An elevon of moulded foam hangs on the rear of a drone's wing, and this part is its hinge. The foam can't be moulded thin enough to bend by itself.

- The hinge axis runs near the upper skin. Both foam faces start 0.6 mm from it and reach about 12 mm down.
- The wing's face is square to the chord plane. The elevon's face slopes away from it by 32 degrees.
- The faces are free for bonding from 15 to 255 mm along the axis.
- Travel is 25 degrees up and down, many times a flight, with as little drag on the servo as possible.
- Air load on the elevon is up to 9 N.
- There must be no slop, and no open gap along the hinge.
- The wing comes off the drone. Only the hinge then holds the elevon, which weighs about 23 g, centred 28 mm behind the axis. It must stay within 11 degrees of neutral to meet its coupling when the wing is pushed home.
- It stands in full sun and field dust.
- 2,000 a year.

Pins and knuckles would bring slop and collect dust. A strip of film, bonded to both faces, has no play and closes the gap over its whole length.

I use PET, 0.125 mm thick, cut with a steel-rule die and folded hot to a V of 32 degrees, so that it lies against both faces when the elevon is neutral. The legs are 9 mm deep, within the 12 mm of foam. The strip is 240 mm long, as are the free faces, and its middle lies at 135 mm along the axis. At 232 mm it would leave 8 mm of the gap open, a few millimetres at each end, and the brief allows none.

The fold is an arc of 0.538 mm radius, 1.39 mm long. Spread over that arc, 25 degrees strains the film's surface by 0.436 × 0.0625 / 1.39 = 2.0 %. Thicker film would strain more and load the servo; the life of this one needs a cycling test. The air load is no issue: it bends the fold, which is 1 mm across, with half of that as its lever. 6 × 9 × 0.5 / (240 × 0.125²) is 7 MPa, and PET film bears about 100.

The film is also a spring. With 4,000 MPa for PET, it gives 4,000 × 240 × 0.125³ / (12 × 1.39) = 112 N mm per radian. With the wing off, the elevon's 6.3 N mm makes it sag by 0.056 rad, or 3 degrees, well within the 11. At full travel the spring takes 49 N mm. The servo can give 350 for a moment but hold only 120, and the brief wants as little drag as possible. Film of 0.15 mm would sag by only 2 degrees, but take 87 N mm at full travel. Film of 0.1 mm would sag by 6 degrees, which leaves little for heat and creep.

The sun reaches the fold through the gap above it, and plain PET turns brittle there. The film must be a black, UV-stabilised grade.

The model, in build123d:

```python
"""Hinge strip."""

from functools import cache
from build123d import *

HINGE_GAP = 0.6
HINGE_V = 32
STRIP_T = 0.125
STRIP_LEG = 9
STRIP_LENGTH = 240  # all of the free faces, from 15 to 255 along the axis


@cache
def make_hinge_strip():
    """Film folded to a V; its legs are bonded to wing and elevon. The fold is the hinge, and holds the elevon within 4 degrees of neutral when the wing is off the drone.
    The origin lies on the hinge axis, at the strip's middle; X runs along the axis, Y points forward and Z up."""
    with BuildPart() as strip:
        with BuildSketch(Plane.YZ):
            with BuildLine():
                r = HINGE_GAP - STRIP_T / 2
                fold = CenterArc((0, 0), r, 0, 180 - HINGE_V)
                Line((r, -STRIP_LEG), fold @ 0)
                Line(fold @ 1, fold @ 1 + (fold % 1) * STRIP_LEG)
            trace(line_width=STRIP_T)
        extrude(amount=STRIP_LENGTH / 2, both=True)
    return strip.part


result = make_hinge_strip()
```
